- Joins a lift's guides and nut to the tool cage in front. 60 a year.
- Datum: front faces of the bush blocks, y forward; x from the lift screw; z from the lower bushes' centres.
- Four bush blocks, 41 wide and 39 high, at x = ±58, z = 0 and 70. M5 threads, 28 × 26 pattern.
- Nut housing: M5 threads at x = ±18, z = 56.5 and 80.5.
- Cage back: flat, 6 thick, from z = 3.5 up, holes of 6.6 at x = ±34, z = 38.5 and 76.5. It must clear a portal whose front is at y = 17.
- The slider passes the portal's opening: posts at x = -91 and 87, lintel at z = 112.5.
- A cam, 16 × 3, hangs behind at x = -17, holes at z = -11.5 and 8.5; up to 9 N sideways, 296 below the upper hole.
- On top a bracket needs M4 threads at x = ±8, y = 13.
- Load: a hand leaning with 150 N, 313 ahead of the cage's back.

Guides, nut and cage need flat, parallel faces, so this is a plate milled from 6061. At 20 mm thick it brings the cage 3 mm clear of the portal. It is 156 × 109 mm: it covers the bush blocks but for 0.5 mm a side, and leaves 13 and 9 mm at the posts.

Sixteen M5 screws, three to each bush block and four to the nut housing, enter from the front. Their heads are sunk 5.5 mm so that the cage's back lies flat over them. The cage hangs on four M6 threads through the full plate. The leaning hand pulls the upper two with at most 150 × 313/(2 × 73) = 322 N each.

The cam's side force acts on a long lever, and two screws in line would let it swing. A pocket 16.4 mm wide and 2.5 mm deep in the back holds its edges. The two M4 threads for the bracket go into the top edge, 11 mm deep.

The part in CadQuery (millimetres):

```python
"""Slider. x from the lift screw; y runs backward from the face that meets the cage, so the bush blocks' front faces are at y = 20.
The lower bushes' centres are at z = 545.5."""

import cadquery as cq

CAGE_Y = (48, 362)
CAGE_SCREWS = [(x, z) for x in (-34, 34) for z in (584, 622)]
PROBE_X = 12
CLIP_REACH = {3: 9.5, 6: 11, 8: 12}
SLIDER_X, SLIDER_Z, SLIDER_T = 78, (526, 635), 20
RAIL_X = 58
BUSH, BUSH_HOLES = (41, 28, 39), [(x, z) for x in (-14, 14) for z in (-13, 13)]  # SBR12UU
BUSHES = [(x, z) for x in (-RAIL_X, RAIL_X) for z in (SLIDER_Z[0] + BUSH[2] / 2, SLIDER_Z[1] - BUSH[2] / 2)]
BUSH_SCREWS = [(x + u, z + v) for x, z in BUSHES for u, v in BUSH_HOLES if u * x > 0 and v * (z - sum(SLIDER_Z) / 2) > 0 or u * x < 0]
HEAD_CABLE_D = 8
LOOP_Y = 381
LUG_SCREWS = [(x, LOOP_Y - CLIP_REACH[HEAD_CABLE_D]) for x in (-8, 8)]
LIFT_NUT_Z = 594
HOUSING_SCREWS = [(x, z) for x in (-18, 18) for z in (8, 32)]
TRAY_ASIDE = 33
SHOE_X = (-54, -30)
CAM_FACE, CAM_W, CAM_Z, CAM_POCKET, CAM_SCREWS_Z = PROBE_X + SHOE_X[0], 16, (250, 268, 308, 562), 2.5, (534, 554)
CAM_X, CAM_SEAT, CAM_SEAT_Z = CAM_FACE + TRAY_ASIDE - CAM_W / 2, (CAM_W + 0.4, 52), CAM_Z[3] - 22
PITCH = {3: 0.5, 4: 0.7, 5: 0.8, 6: 1}
CLEAR = {3: 3.4, 4: 4.5, 5: 5.5, 6: 6.6}
SINK = {4: (8, 4.5), 5: (9.5, 5.5), 6: (11, 6.5)}


def tapped(body, plane, points, m, depth):
    """Blind tapped holes, drilled 2.5 pitches deeper than the thread."""
    core, drilled = m - PITCH[m], depth + 2.5 * PITCH[m]
    drill = (
        cq.Workplane("XZ")
        .polyline([
            (0, 0),
            (m / 2, 0),
            (m / 2, -depth),
            (core / 2, -depth),
            (core / 2, -drilled),
            (0, -drilled - 0.3 * core),
        ])
        .close()
        .revolve(360, (0, 0), (0, 1))
        .val()
    )
    return body.copyWorkplane(plane).pushPoints(points).cutEach(lambda loc: drill.moved(loc), True)


def front(y):
    """The plane at y whose sketch axes are x and z; it faces the viewer."""
    return cq.Workplane("XZ", origin=(0, y, 0))


def about(centres, offsets):
    return [(x + u, y + v) for x, y in centres for u, v in offsets]


LIFT_HOUSING_SCREWS = about([(0, LIFT_NUT_Z)], HOUSING_SCREWS)
LUG_SEATS, LUG_DEEP = [(x, y - CAGE_Y[1]) for x, y in LUG_SCREWS], 11

cam_seat = (
    front(SLIDER_T)
    .center(CAM_X, CAM_SEAT_Z)
    .rect(*CAM_SEAT)
    .extrude(CAM_POCKET)
    .edges("|Y")
    .fillet(4)
)

slider = (
    front(SLIDER_T)
    .center(0, sum(SLIDER_Z) / 2)
    .rect(2 * SLIDER_X, SLIDER_Z[1] - SLIDER_Z[0])
    .extrude(SLIDER_T)
    .edges("|Y")
    .fillet(2)
    .copyWorkplane(front(0))
    .pushPoints(BUSH_SCREWS + LIFT_HOUSING_SCREWS)
    .cboreHole(CLEAR[5], *SINK[5])
    .copyWorkplane(front(0))
    .pushPoints(CAGE_SCREWS)
    .hole(6)
    .cut(cam_seat)  # locates the cam
)
# seen from behind, the sketch axes are z and x
cam_floor = cq.Workplane("ZX", origin=(0, SLIDER_T - CAM_POCKET, 0))
slider = tapped(slider, cam_floor, [(z, CAM_X) for z in CAM_SCREWS_Z], 4, 9)
slider = tapped(slider, cq.Workplane("XY", origin=(0, 0, SLIDER_Z[1])), LUG_SEATS, 4, LUG_DEEP)

result = slider
```
